On an 8 mm countershaft beside a track sprocket, a roller must hold the track up over a drive chain. Along the shaft, zero is the track's middle. Links bear on an 18 mm wide rail with an 11 mm pocket down its centre, and their lugs, from 10.4 mm out, hang 5.5 mm below it; the chain, 14 mm out on the plus side, rises to 18.3 mm from the shaft's axis. The sprocket's 10 mm wide teeth reach 47 mm from an axis 65.6 mm away. A chain pinion's hub, 20 mm in diameter, lies between +0.4 and +15.4 mm, with a 3 mm cross pin, 28 mm long, at +3.5 mm; a collar waits at −15.9 mm. The track presses with about 160 N, and 279 mm of it pass in 1.8 turns. Dirt gets in; four a year.

The lugs decide the size. At a radius of 26 mm they hang to 20.5 mm, which clears the chain by 2.2 mm.

But 26 + 47 is more than the 65.6 mm between axes, so the sprocket's teeth would cut into a plain roller. I turn a groove 12 mm wide, which gives the 10 mm teeth 1 mm each side. At its floor, 28 mm in diameter, they still have 4.6 mm. The two rims left are 3 mm wide each and bear on the solid rail beside the links' pockets.

In 1.8 turns the rims travel 294 mm against the track's 279 mm, so they slip by 5%. Acetal stands that without grease, which would hold grit.

A 20.1 mm bore takes the pinion's hub from one side, and an 8.1 mm bore takes the shaft. The cross pin goes through the groove's floor and ends flush with it. A 16 mm hub reaches the collar on the far side.

The part in CadQuery (millimetres):

```python
"""Spool roller. Its two rims bear the links' rails and straddle the sprocket's teeth; the chain pinion's hub enters from +z."""

import cadquery as cq

KNUCKLE_W = 18
PIN_D = 3
LEAD_IN = 0.4
BEARING_BORE = 8
CHAIN_AT = 14
CHAIN_TOOTH_W = 2.8
CHAIN_HUB_D = 20
CHAIN_HUB_L = 15
SHIM = (BEARING_BORE, 14, 0.5)
CHAIN_FACE = CHAIN_AT + CHAIN_TOOTH_W / 2
SLIP_FIT = 0.1
SPOOL_R, SPOOL_GROOVE, SPOOL_WAIST_D, SPOOL_HUB_D, SPOOL_PIN_AT = 26, 12, 28, 16, 3.5  # carries the track's lugs over the chain
SPOOL_END, SPOOL_FLOOR = CHAIN_FACE + SHIM[2], CHAIN_FACE - CHAIN_HUB_L

spool = (
    cq.Workplane("XY")
    .cylinder(KNUCKLE_W, SPOOL_R)
    .edges("%CIRCLE")
    .chamfer(LEAD_IN)
    .cut(cq.Workplane("XY").cylinder(SPOOL_GROOVE, SPOOL_R))
    .union(cq.Workplane("XY").cylinder(SPOOL_GROOVE, SPOOL_WAIST_D / 2))
    .union(cq.Workplane("XY").circle(SPOOL_HUB_D / 2).extrude(-SPOOL_END))
)
for side, d, deep in ((">Z", CHAIN_HUB_D + SLIP_FIT, KNUCKLE_W / 2 - SPOOL_FLOOR), ("<Z", BEARING_BORE + SLIP_FIT, None)):
    spool = spool.faces(side).workplane(origin=(0, 0, 0)).cskHole(d, d + 2 * LEAD_IN, 90, deep)

pin = cq.Workplane("YZ", origin=(0, 0, SPOOL_PIN_AT)).cylinder(2 * SPOOL_R, PIN_D / 2)  # spring pin

result = spool.cut(pin)
```
